An electrician lifts a plug-in unit of up to 10.5 kg onto overhead busway. Before pushing it home he rests it on the busway's upper flange by two of these parts, one on each side of the box. He keeps hold of the unit until its clamps are tight.

Datum: the flange's top edge, and the box's rear face, which ends up against the flange.

- The flange is 3.2 mm thick, with 50 mm free behind it.
- The box's side walls are flat, 1.2 mm thick and already painted when this part goes on. They end 26.7 mm above the datum edge and run far below it. The rear corner is bent to a 1.2 mm inner radius.
- One part may have to take the whole weight, 10.5 x 9.81 = 103 N, anywhere along its bearing edge.
- The same part should serve left and right.
- Indoor use. 12,000 a year.

A flat plate is enough, and being flat it fits either side without a second version. It is DC01 steel, 3 mm thick, blanked and pierced in one stroke of a compound die, then painted.

The shape is an upright strip, 20 x 52 mm, with a tab at its top. The strip ends flush with the box's rear face. The tab runs 25 mm behind it, well within the free space, and its lower edge rests on the flange. The tab is 15 mm high, and 13.5 mm at its root, where the corner is relieved. With the full weight at its tip the root sees 103 x 25 / (3 x 13.5² / 6) = 28 MPa.

Two 4 mm rivets hold it, since welding would burn the finished paint. They sit 9 mm in front of the rear face, clear of the box's bend, and 31 mm apart one above the other. With the weight at the tab's tip they resist tipping with 103 x 34 / 31 = 113 N each. All outer corners are rounded to 1.5 mm for the fitter's hands.

The inner corner under the tab has a round relief of 3 mm diameter instead, centred on the corner. Rounded to 1.5 mm like the others, it would meet a square flange edge and hold the unit up to 1.5 mm too high or too far forward. The relief leaves 3.2 - 1.5 = 1.7 mm of the flange's thickness under the tab, which bears the full weight at 103 / (3 x 1.7) = 20 MPa.

CAD program (CadQuery, mm):

```python
"""Hanger. Its tab rests on the busway's upper flange.

x runs rearward and y up from the strip's lower front corner;
the box's rear face is at x = 20, the flange's top edge at y = 37.
"""

import cadquery as cq

HANGER_T = 3
HANGER_W = 20
HANGER_H = 52
HANGER_TAB = (25, 15)
HANGER_RIVETS = [(11, 12), (11, 43)]
HANGER_RELIEF = 3  # diameter; lets a square flange edge into the corner under the tab


hanger = (
    cq.Workplane("XY")
    .polyline(
        [
            (0, 0),
            (HANGER_W, 0),
            (HANGER_W, HANGER_H - HANGER_TAB[1]),
            (HANGER_W + HANGER_TAB[0], HANGER_H - HANGER_TAB[1]),
            (HANGER_W + HANGER_TAB[0], HANGER_H),
            (0, HANGER_H),
        ]
    )
    .close()
    .extrude(HANGER_T)
    .edges("|Z and (<X or >X or <Y)")  # the outer corners only
    .fillet(1.5)
    .faces(">Z")
    .workplane(origin=(0, 0, 0))
    .pushPoints(HANGER_RIVETS)
    .hole(4.1)
    .pushPoints([(HANGER_W, HANGER_H - HANGER_TAB[1])])
    .hole(HANGER_RELIEF)
)

result = hanger
```
